On the side of a linear motor stage, one holder carries two slotted photo switches, for the near travel limit and for home. With heights from the machine bed and distances outward from the base's side, the switches stand at height 17 mm, centred 9.5 mm out and 36 mm apart along the travel; each is 15.5 mm high and has a foot of 13 x 26 mm, two M3 screws 19 mm apart along the travel, and a lead with a 3.8 mm boot that leaves downward from its middle. The holder must slide along the base and clamp to M3 nuts in a side slot at height 7.5 mm, keep off the bed, hold the limit switch's lead on its way past the home switch, and stay below the carriage's flag arm at 44.7 mm; 400 a year are needed, for indoor air.

The switches stand beside the base and above its slot, so an upright and a shelf join the two. Both come from one piece of 1.52 mm stainless 304, laser-cut and bent, which needs no coating indoors. The bracket is 72 mm long, two switch pitches.

Two 3.4 mm holes, 57 mm apart, take the slot screws; that spacing holds the shelf in line with the travel. The lower edge stays 1.5 mm above the bed.

Each switch has three 4.2 mm holes in a row. The outer two take clinch nuts, since the sheet would hold only 1.52 / 0.5 = 3 turns of an M3 thread; the middle one lets the lead through.

The shelf's outer edge turns up to 29.5 mm. It stiffens the shelf and shields the switches from a side knock, 1.2 mm clear of them, all but their top 3 mm, which stand above it. Two small slots in the upright leave a 2 mm bridge for a cable tie, nearly 4 mm below the bend.

The model, in CadQuery:

```python
"""Long bracket."""

import cadquery as cq

CLEAR = {3: 3.4, 4: 4.5, 5: 5.5, 6: 6.6, 8: 9}
SHEET = 1.52  # thickness of the sheet
GROOVE_Z = 7.5
SWITCH_PITCH = 36
SHELF_Z, SWITCH_X, BRACKET_END = 17, 9.5, 7.5
BRACKET_BOTTOM, BRACKET_TOP = 1.5, 29.5
LIP_X = 18  # middle of the upright lip
SWITCH_HOLE_Y = 9.5
CLINCH_HOLE = 4.2
TIE_Y, TIE_SLOT, TIE_PITCH = 9, (4.5, 1.6), 3.6  # a bridge between the near switches takes a tie for the longer lead


def bent_section(t):
    """The outline of the sheet, bent square twice with an inside radius of one thickness."""
    back, front = LIP_X - t / 2, LIP_X + t / 2
    under = SHELF_Z - t
    return (
        cq.Workplane("XZ")
        .moveTo(0, BRACKET_BOTTOM)
        .lineTo(0, SHELF_Z - 2 * t)
        .tangentArcPoint((2 * t, 2 * t))
        .lineTo(back - t, SHELF_Z)
        .tangentArcPoint((t, t))
        .lineTo(back, BRACKET_TOP)
        .lineTo(front, BRACKET_TOP)
        .lineTo(front, under + 2 * t)
        .tangentArcPoint((-2 * t, -2 * t))
        .lineTo(2 * t, under)
        .tangentArcPoint((-t, -t))
        .lineTo(t, BRACKET_BOTTOM)
        .close()
    )


def switch_bracket(count):
    length = count * SWITCH_PITCH
    bracket = (
        bent_section(SHEET)
        .extrude(length / 2, both=True)
        .edges("|X")
        .edges("<Z or >Z")
        .fillet(1)
    )
    screw_holes = (
        cq.Workplane("YZ")
        .pushPoints([(s * (length / 2 - BRACKET_END), GROOVE_Z) for s in (-1, 1)])
        .circle(CLEAR[3] / 2)
        .extrude(SHEET)
    )
    # two clinch nuts, and the lead between them
    switch_holes = (
        cq.Workplane("XY", origin=(0, 0, SHELF_Z))
        .pushPoints([
            (SWITCH_X, (i - (count - 1) / 2) * SWITCH_PITCH + j * SWITCH_HOLE_Y)
            for i in range(count)
            for j in (-1, 0, 1)
        ])
        .circle(CLINCH_HOLE / 2)
        .extrude(-SHEET)
    )
    return bracket.cut(screw_holes).cut(switch_holes)


tie_slots = (
    cq.Workplane("YZ")
    .pushPoints([(TIE_Y, GROOVE_Z + s * TIE_PITCH / 2) for s in (-1, 1)])
    .slot2D(*TIE_SLOT)
    .extrude(SHEET)
)

result = switch_bracket(2).cut(tie_slots)
```
